In a plate sealer, a loose steel frame holds the foil down on the microplate. One of these parts on each side of the drawer locates that frame, whatever the plate's height. Heights count from the carrier on which the posts stand.

Each part slides on a post 6 mm thick, 16 mm wide and 28 mm high. An M3 thumb screw passes through the post's slot from outside, reaches 3 mm beyond its inner face, and can be set from 7.5 to 22.75 mm high, where the slot ends. Fingers tighten it to about 0.1 N m.

The frame is 1.5 mm thick, and its underside lies 5 to 42 mm high. Its notches are 22 mm wide and end 3.5 mm inside the post's inner face. The hot head's shield comes down 5.5 mm inside that face. The drawer passes under a fixed edge at 47 mm.

A hand may press down with 20 N. The parts are wiped with ethanol. We use 3,000 a year.

The frame can lie anywhere from 5 to 43.5 mm high, but the post is only 28 mm. A 30 mm long channel that slides up by 15.25 mm covers the range: its top reaches 45.25 mm, still 1.75 mm under the fixed edge.

The channel is 16.4 mm wide inside, so it has 0.2 mm on each side of the post. Fully raised, it still holds the post over 12.75 mm and can tilt by only 0.4 / 12.75, or 1.8°. Outside it is 21 mm wide, which leaves the frame's notch 0.5 mm on each side.

The 3 mm web is tapped M3, and the thumb screw ends flush with it. That leaves 2.5 mm to the hot head's shield. At 0.1 N m the screw clamps with about 100 / (0.2 × 3) = 167 N. Friction of 0.2 on one face then holds 33 N, more than the hand's 20 N.

The section is constant, so it is extruded in 6061, sawn to length, drilled, tapped and anodised black. The same piece fits left and right.

The part in build123d (millimetres):

```python
"""Side rest. A channel on an upright (the post). Its top is set above the seal frame, which it locates by the frame's notches.

Drawn at its lowest: z = 0 is the carrier, x = 0 the post's inner face, and +x points outward.
"""

from build123d import *

UPRIGHT = (6, 16, 28)
THUMB_Z = 7.5
REST_WEB = 3
REST_W = 21
REST_H = 30
RIGHT = (1, 0, 0)
BACK = (0, 1, 0)
UP = (0, 0, 1)
BELOW = (Align.CENTER, Align.CENTER, Align.MAX)


def on(point, axis=UP, x=None):
    return Plane(point, x or (BACK if axis[0] else RIGHT), axis).location


def holes(points, axis, d, depth):
    """Holes into a face that looks along axis."""
    with Locations(*[on(p, axis) for p in points]):
        Cylinder(d / 2, depth, align=BELOW, mode=Mode.SUBTRACT)


def block(xs, ys, zs, mode=Mode.ADD):
    with Locations(tuple(sum(v) / 2 for v in (xs, ys, zs))):
        Box(*(abs(b - a) for a, b in (xs, ys, zs)), mode=mode)


with BuildPart() as rest:
    block((-REST_WEB, 4), (-REST_W / 2, REST_W / 2), (0, REST_H))
    block((0, 4), (-UPRIGHT[1] / 2 - 0.2, UPRIGHT[1] / 2 + 0.2), (0, REST_H), Mode.SUBTRACT)
    holes([(0, 0, THUMB_Z)], RIGHT, 3, REST_WEB)

result = rest.part
```
